This is the sloping front armour of a 680 g combat robot: it turns weapon hits upward and ramps opponents off the floor. It lies on a nylon nose at 43.5°, with its lower edge 1.8 mm above the floor. From the middle of that edge, measured across and up the slope, the nose has pilot holes for 3 mm screws at ±21 and ±48.5 mm across, 40.4 mm up, and at ±21 and ±44.3 mm across, 25.3 mm up. A lifting tongue 23.8 mm wide works through the middle and, fully raised, needs room to 12.7 mm up; two fixed prongs, 8.4 mm wide and centred at ±34 mm, need room to 14.4 mm up. Side forks leave 273 mm of width. Mass may not exceed 85 g, and four are needed a year.

Spinning weapons bite into soft edges, so the plate is 450 HB wear steel, laser cut and left flat. At 1.52 mm it weighs about 75 g; 2 mm would be near 100 g and break the limit.

The outline is a trapezium, 200 mm wide at the floor and 114 mm at the top, 45.7 mm up the slope. The wide foot catches opponents, while the top is only as wide as the outer screws need.

Three tapered notches clear the moving tongue and the prongs. The middle one is 24.2 mm wide at its top, 0.2 mm a side more than the tongue. Corners away from the lower edge are rounded to 0.6 mm.

The lower edge is ground from beneath, level with the floor, to a 0.3 mm land, so it presents a thin lip without a fragile knife edge. The eight holes are 3.9 mm, countersunk to 6 mm, so no screw head stands up for a weapon to catch. Oil keeps off rust.

The model, in CadQuery:

```python
"""Wedge plate."""

import math

import cadquery as cq

SIDES = (-1, 1)
WEDGE_T, WEDGE_LAND, WEDGE_HOLE_D = 1.52, 0.3, 3.9
WEDGE_SLOPE = 43.5
WEDGE_LOW_HALF, WEDGE_TOP_HALF, WEDGE_LENGTH = 100, 57, 45.7
WEDGE_SCREWS = [(s * x, y) for s in SIDES for x, y in ((21, 40.4), (48.5, 40.4), (21, 25.3), (44.3, 25.3))]
SINK_3 = 6
PRONG_X = 34
NOTCHES = [(0, 16.6, 12.1, 13), *[(s * PRONG_X, 10.4, 4.7, 15.5) for s in SIDES]]


def both_halves(half):
    return [*half, *[(-x, y) for x, y in reversed(half)]]


def notch_outline(x, low, top, height):
    flare = (low - top) / height
    return [(x - low - flare, -1), (x + low + flare, -1), (x + top, height), (x - top, height)]


plate = (
    cq.Workplane("XY")
    .polyline(both_halves([(WEDGE_LOW_HALF, 0), (WEDGE_TOP_HALF, WEDGE_LENGTH)]))
    .close()
    .extrude(WEDGE_T)
)
for notch in NOTCHES:
    plate = plate.cut(cq.Workplane("XY").polyline(notch_outline(*notch)).close().extrude(WEDGE_T))

plate = plate.edges("|Z").filter(lambda e: e.Center().y > 1).fillet(0.6)

plate = (
    plate.faces(">Z")
    .workplane(origin=(0, 0, WEDGE_T))
    .pushPoints(WEDGE_SCREWS)
    .cskHole(WEDGE_HOLE_D, SINK_3, 90)
)

# The lower edge is ground from beneath, level with the floor
ground_height = WEDGE_T - WEDGE_LAND
ground_run = ground_height / math.tan(math.radians(WEDGE_SLOPE))
ground = (
    cq.Workplane("YZ")
    .polyline([(0, 0), (ground_run, 0), (0, ground_height)])
    .close()
    .extrude(WEDGE_LOW_HALF + 1, both=True)
)

result = plate.cut(ground)
```
